- Holds the front caster wheel of a 3.8 kg robot vacuum, swivels freely, and helps the wheel onto door sills up to 20 mm high.
- Datum: swivel axis, with z = 0 on the floor.
- Chassis: an upright bore, 6.5 mm at its lower end and 6.25 mm at the top, between a lower face at z = 29 and an upper face at z = 41, both 10 mm across. The fork must not drop out when the robot is lifted; above the bore there is room up to z = 50.
- Around it is a round well 45 mm across, with its roof at z = 31. The robot's belly is at z = 12. Its sloping front rides onto a sill first, so the sill's edge reaches the fork at about z = 14.
- Wheel: 22 mm across, 14.2 mm wide at the hub, on a fixed steel pin 3 mm across and 20 mm long. It has to trail.
- Loads: 20 N upward at the wheel, and 25 N rearward from a sill.
- Hair, grit and damp.
- 60,000 a year.

The belly already rests on the sill when the edge reaches the fork, about 14 mm up. A wheel of 11 mm radius can't climb that, so the fork does the lifting. Its two cheeks slope at 38° from 15 mm height in front to 4 mm above the floor, and slide the wheel up. Their lower front corner lies 2 mm ahead of the swivel axis. With the corner 3 mm behind the axis the slope would be only 30°, but below 7.7 mm the wheel would stand out ahead of it and meet the sill's edge itself. To climb from there takes 3.2 times the load on the wheel, so 25 N would lift only 8 N of the 20. The slope of 38° covers the wheel down to 4 mm, where the wheel climbs by itself at 1.2 times its load, if the robot is level. Sliding up the slope takes more. Friction of 0.3 adds 17° and a 20 mm sill tilts the robot by 7°, which makes 62°, or 1.9 times the load. So 25 N lifts 13 N, still short of 20. But the robot weighs 37 N, and even at a grip of 1 its drive wheels need 25 N of that to push so hard, which leaves the caster 12 at most. That is little to spare, so try a sample on a 20 mm sill.

PA6 is tough and slides well, and it moulds in one piece with a pin through both eyes. The worst section is the stem's foot, 6.2 mm across with a 2.9 mm hole. A sill pushing low on the cheeks gives 25 N × 24.8 mm, and the wheel 20 N × 7 mm: 760 N mm, or 34 MPa. Damp PA6 yields at about 45.

The axle trails by 7 mm, and the wheel still swings inside the well. The cheeks are about 3 mm thick and leave 0.3 mm beside the hub. Their 2.94 mm holes grip the pin.

A 40 mm plate above the wheel covers most of the well against hair. The stem has 0.14 mm of radial play and 0.4 mm along the axis, and a screw with a washer holds it from above.

The part in CadQuery (millimetres):

```python
"""Caster fork. Its cheeks slope from above the belly toward the wheel's foot, to help the wheel onto a sill."""

import math
import cadquery as cq

DRAFT = 0.55
PILOT = 2.3
CASTER_D = 22
CASTER_TRAIL = 7
CASTER_ROOF = 31
CASTER_TOP = 41
CASTER_PLATE_D, CASTER_NOSE, CASTER_SOLE = 40, (-16.3, 15), 4  # the tip of the fork's cheeks as (y, z), and their foot

axle, top = (CASTER_TRAIL, CASTER_D / 2), CASTER_ROOF - 2.2

plate = cq.Workplane("XY").workplane(offset=top - 4.8).circle(CASTER_PLATE_D / 2).extrude(2.4)

ear = (
    cq.Workplane("YZ")
    .polyline([
        (CASTER_NOSE[0] - 0.2, top - 4),
        CASTER_NOSE,
        (axle[0] - 9, CASTER_SOLE),
        (axle[0] + 5, CASTER_SOLE),
        (axle[0] + 6.5, top - 4),
    ])  # its slope keeps ahead of the wheel
    .close()
    .extrude(12, both=True)
    .edges("|X").edges(cq.selectors.NearestToPointSelector((0, *CASTER_NOSE))).fillet(1)
    .edges("|X").edges("<Z").fillet(3)
)

# each cheek thins toward its foot
lean = (top - 4) * math.tan(math.radians(DRAFT))
cheek = (
    cq.Workplane("XZ")
    .polyline([(7.3, top - 4), (10.5, top - 4), (10.5 - lean, 0), (7.3 + lean, 0)])
    .close()
    .extrude(20, both=True)
    .intersect(ear)
)

stem = (
    cq.Workplane("XZ")
    .polyline([
        (0, top - 3),
        (5, top - 3),
        (4.8, top),
        (3.1, top),
        (2.98, CASTER_TOP - 0.2),
        (2.7, CASTER_TOP + 0.2),
        (0, CASTER_TOP + 0.2),
    ])
    .close()
    .revolve(360, (0, 0), (0, 1))
)

pilot = cq.Workplane("XY").workplane(offset=CASTER_TOP - 9.4).circle(PILOT / 2).extrude(10.4)
core = (
    cq.Workplane("XY")
    .workplane(offset=top - 5)
    .circle(3 / 2)
    .extrude(CASTER_TOP - 11 - (top - 5), taper=DRAFT)
)
axle_bore = cq.Workplane("YZ").center(*axle).circle(2.94 / 2).extrude(12, both=True)

result = (
    plate
    .union(cheek)
    .union(cheek.mirror("YZ"))
    .union(stem)
    .cut(pilot)
    .cut(core)
    .cut(axle_bore)
)
```
